From a lifting block in a washer's console, this part reaches left into the wet bay and carries the needle head. Datum: the lift screw's axis at the block's mid-height; x right, y back, z up, mm.

- Block's face at y −15, the floor of a groove 1 deep and 30.3 high that takes the arm's root; M3 screws at x ±10, z ±7.5, and 3 mm dowels at x ±11.
- At x −30 to −27 it passes a wall slot, with room from y −24.5 to −14 and 11 high.
- The head's front seat is at y −23 and its ledge at z −4.7. It needs M3 threads at x −139.5 and −85.5, a 3 mm locating pin at x −62.5, and at x −162.5 an adjusting pin of 4.47 that can be locked from the left end. That pin raises or lowers the head there by up to 0.5, about the locating pin.
- Sensor flag: M3 at x 19, z ±5. Splash shield: M3 at x −15.5 and 3.5.
- Load: up to 2.8 N upward at x −162, with no more than 0.2 of bending.
- Salt splashes; 300 a year.

Stiffness at the far needle sets the section, and the slot and the head's ledge limit it. A bar 8 × 8 mm fits both, with 0.7 mm left over the ledge while the head is level with the arm. With the adjusting pin at its highest, the ledge rises by 0.5 × 108.5 / 100 = 0.54 mm at the arm's tip and leaves 0.16 mm, so the bar can't grow downward. With 2.8 N acting 139 mm from the neck it bends 2.8 × 139³ / (3 × 69,000 × 341) = 0.11 mm, and the stress is under 5 MPa.

Arm and root are one piece, milled from 8 mm thick 6061 and anodised, so there is no joint to slip. The root is 30 mm high and takes the four screws, whose heads lie in recesses 4 mm deep. It tapers into the bar with an 8 mm radius.

The dowel holes are reamed from one zero, since they decide where the needles stand. The adjusting pin turns in a 4.5 mm hole near the tip. An M3 thread runs in from the end face to that hole, so a set screw locks the pin and stays within reach when the machine is complete.

The part in build123d (millimetres):

```python
"""Arm."""

from build123d import *

FORE = (0, -1, 0)
LEFTWARD = (-1, 0, 0)


def seats(way, *points):
    """A hole pattern on a mating face; way points to the screws' heads."""
    return [Location(Plane(p, z_dir=way)) for p in points]


def raised(pattern, height):
    return [s * Pos(0, 0, height) for s in pattern]


def pair(half, middle=0):
    return (middle - half, middle + half)


CLEAR = {3: 3.4, 4: 4.5}
DOWEL_TIGHT = 2.99
LEFT = -165
BAY_X = LEFT / 2
FLAG_HOLE = 5
HEAD_AT = Pos(BAY_X, 55, 131)
MANIFOLD_X = (-58.5, 68.5)
MANIFOLD_D = 14
THUMB_X = 27
HANG_X = 50
ECCENTRIC_D = 4.5
ECCENTRIC_BODY = ECCENTRIC_D - 0.03
ARM_T, ARM_H, ARM_ROOT, ARM_SINK, ARM_DOWEL_X = 8, 8, (-15, 24, 30), (6, 4), 11
LIFT_X = 30
LIFT_Y = 84
GROOVE = 1
UPRIGHT_Y = 30
RUNNER = (27, 13, 34.7)
RUNNER_HOLES = (20, 15)
LIFT_FLAG_HOLE_X = 19
SHIELD_HOLES = (-15.5, 3.5)
ARM_Y = HEAD_AT.position.Y + MANIFOLD_D - LIFT_Y  # the arm's back, from the screw
RAIL_Y = UPRIGHT_Y + GROOVE
RUNNER_Y = RAIL_Y - RUNNER[1]
RUNNER_SEATS = seats(FORE, *[(x, RUNNER_Y, z) for x in pair(RUNNER_HOLES[0] / 2) for z in pair(RUNNER_HOLES[1] / 2)])
ARM_THUMB_SEATS = seats(FORE, *[(x, ARM_Y - ARM_T, 0) for x in pair(THUMB_X, BAY_X - LIFT_X)])
ARM_ECCENTRIC, ARM_HANG = seats(FORE, *[(x, ARM_Y - ARM_T, 0) for x in pair(HANG_X, BAY_X - LIFT_X)])
ARM_DOWELS = seats(FORE, *[(x, ARM_Y, 0) for x in pair(ARM_DOWEL_X)])
ARM_TIP = seats(LEFTWARD, (BAY_X - LIFT_X + MANIFOLD_X[0], ARM_Y - ARM_T / 2, 0))[0]
LOCK_L = -HANG_X - MANIFOLD_X[0] - ECCENTRIC_BODY / 2  # from the arm's tip to the eccentric
SHIELD_SEATS = seats(FORE, *[(x, ARM_Y - ARM_T, 0) for x in SHIELD_HOLES])
LIFT_FLAG_SEATS = seats(FORE, *[(LIFT_FLAG_HOLE_X, ARM_Y - ARM_T, z) for z in pair(FLAG_HOLE)])


def across(y):
    return Plane.XZ.offset(-y)


class Span(BaseSketchObject):
    """A rectangle between two limits each way, with corners of radius r."""

    def __init__(self, u, v, r=0, mode=Mode.ADD):
        face = Face.make_rect(abs(u[1] - u[0]), abs(v[1] - v[0])).moved(Pos(sum(u) / 2, sum(v) / 2))
        super().__init__(face.fillet_2d(r, face.vertices()) if r else face, mode=mode)


left, right, high = ARM_ROOT
neck = left - ARM_H
with BuildPart() as arm:
    with BuildSketch(across(ARM_Y)) as outline:
        Span((ARM_TIP.position.X, neck), pair(ARM_H / 2))
        Polygon((neck, -ARM_H / 2), (left, -high / 2), (right, -high / 2), (right, high / 2), (left, high / 2), (neck, ARM_H / 2), align=None)
        tip, throat, *root = outline.vertices().group_by(Axis.X)
        fillet(throat, ARM_H)
        fillet(tip + root[0] + root[1], 1)
    extrude(amount=ARM_T)
    with Locations(*raised(RUNNER_SEATS, RUNNER_Y - ARM_Y + ARM_T)):
        CounterBoreHole(CLEAR[3] / 2, ARM_SINK[0] / 2, ARM_SINK[1])
    with Locations(*LIFT_FLAG_SEATS, *SHIELD_SEATS, *ARM_THUMB_SEATS):
        Hole(3 / 2)
    with Locations(*ARM_DOWELS, ARM_HANG):
        Hole(DOWEL_TIGHT / 2)
    with Locations(ARM_ECCENTRIC):
        Hole(ECCENTRIC_D / 2)
    with Locations(ARM_TIP):
        Hole(3 / 2, LOCK_L + ECCENTRIC_BODY / 2)

result = arm.part
```
